- Ties the tops of two columns together and seats a robot's crossbeam on them.
- Datum: midway between the columns; x right, y to the rear.
- Columns: 45 x 70 mm, centred at x = ±277.5, with M8 threads at y = ±23.
- Beam: lies on top from x = -294 to 284 and y = -41 to 33, so it covers the columns' screws. Its underside has M4 threads at x = -169, 0, 169 and y = -36, 28.
- The beam must be squared to the table below before it is tightened.
- A moving head passes in front at y = -45.
- Load: 14 kg hanging at y = -139, anywhere from x = -188 to 212, and 56 N sideways when it brakes.
- Visible, indoors. 200 a year.

With the beam lying over the column screws, their heads have to vanish. An M8 countersink is 17.9 mm wide and 4.5 deep, so I make the plate 8 mm thick, in 6061: the head goes flush, and 3.5 mm of straight hole is left under it.

The plate is 600 x 76 mm. It covers both columns to their outer faces, and its front edge stays 4 mm behind the passing head. It is milled from 80 x 10 mm flat bar, for flat seats and true hole positions, then anodised.

Six 4.5 mm holes take the beam's M4 screws from below. Their 0.25 mm of play each way, 169 mm from the middle, lets the beam turn by about 0.08 degrees for squaring. The hanging head tips the beam over the plate's front edge: 14 x 9.81 x 98 / 69 = 195 N on the rear row, or 65 N a screw when shared. M4 is ample.

The model, in build123d:

```python
"""Beam plate. The brief's datum lies at y = 603 here; the plate's underside is z = 0."""

import math
from build123d import *

RIGHT = (1, 0, 0)
FRONT = (0, -1, 0)
UP = (0, 0, 1)
DOWN = (0, 0, -1)
CUT, BOTH = Mode.SUBTRACT, (-1, 1)
CLEAR = {3: 3.4, 4: 4.5, 5: 5.5, 6: 6.6, 8: 9}  # ISO 273, medium
BASE_W = 600
BASE_REAR = 638
HALF_W = BASE_W / 2
Y_AXIS = Location(Plane((12, 626, 623), x_dir=RIGHT, z_dir=FRONT))
CHANNEL_H = 64
COLUMN = (45, 70)
COLUMN_PORT = 23
COLUMN_X, COLUMN_Y = HALF_W - COLUMN[0] / 2, BASE_REAR - COLUMN[1] / 2
BEAM_PLATE_T, BEAM_SCREW_X = 8, (-169, 0, 169)
BEAM_BACK = 10
BEAM_LIP = (23.5, 10)


def facing(at, way):
    return Location(Plane(at, z_dir=way))


def span(size, middle=0):
    return middle - size / 2, middle + size / 2


def grid(along, across, middle=(0, 0)):
    return [(middle[0] + a * along / 2, middle[1] + b * across / 2) for a in BOTH for b in BOTH]


def block(x, y, z, mode=Mode.ADD):
    with Locations((min(x), min(y), min(z))):
        Box(abs(x[1] - x[0]), abs(y[1] - y[0]), abs(z[1] - z[0]), align=Align.MIN, mode=mode)


def face_of(points):
    """The face within corners (x, y) or (x, y, radius)."""
    edges, ends = [], []
    for k, p in enumerate(points):
        at, r = Vector(*p[:2]), p[2] if len(p) > 2 else 0
        a, b = ((Vector(*q[:2]) - at).normalized() for q in (points[k - 1], points[(k + 1) % len(points)]))
        half = math.acos(max(-1, min(1, a.dot(b)))) / 2
        ends.append((at + a * (r / math.tan(half)), at + (a + b).normalized() * (r / math.sin(half) - r), at + b * (r / math.tan(half))) if r else (at, None, at))
    for (_, _, last), (first, middle, end) in zip(ends[-1:] + ends, ends):
        edges += [Edge.make_line(last, first)] if (first - last).length > 1e-6 else []
        edges += [Edge.make_three_point_arc(first, middle, end)] if middle else []
    face = Face(Wire(edges))
    return face if face.normal_at().Z > 0 else -face


def spun(profile):
    """The solid that the outline (diameter, z) gives about z."""
    return Solid.revolve(Plane.XZ * face_of([(p[0] / 2, *p[1:]) for p in profile]), 360, Axis.Z)


def hole(points, way, profile):
    with Locations(*[facing(p, way) for p in points]):
        add(spun([(0, 0), *profile]), mode=CUT)


def drilled(points, way, d, depth):
    hole(points, way, [(d, 0), (d, depth), (0, depth)])


def countersunk(points, way, m, depth):
    hole(points, way, [(2.24 * m, 0), (CLEAR[m], (2.24 * m - CLEAR[m]) / 2), (CLEAR[m], depth), (0, depth)])


BEAM_SCREWS = [(x - Y_AXIS.position.X, w) for x in BEAM_SCREW_X for w in (-BEAM_BACK / 2, CHANNEL_H - BEAM_LIP[1] / 2)]
COLUMN_SCREWS = grid(2 * COLUMN_X, 2 * COLUMN_PORT, (0, COLUMN_Y))
BEAM_PLATE_SCREWS = [(u + Y_AXIS.position.X, Y_AXIS.position.Y - w) for u, w in BEAM_SCREWS]

with BuildPart() as plate:
    block(span(BASE_W), (Y_AXIS.position.Y - CHANNEL_H, BASE_REAR), (0, BEAM_PLATE_T))
    countersunk([(*p, BEAM_PLATE_T) for p in COLUMN_SCREWS], DOWN, 8, BEAM_PLATE_T)
    drilled([(*p, 0) for p in BEAM_PLATE_SCREWS], UP, CLEAR[4], BEAM_PLATE_T)

result = plate.part
```
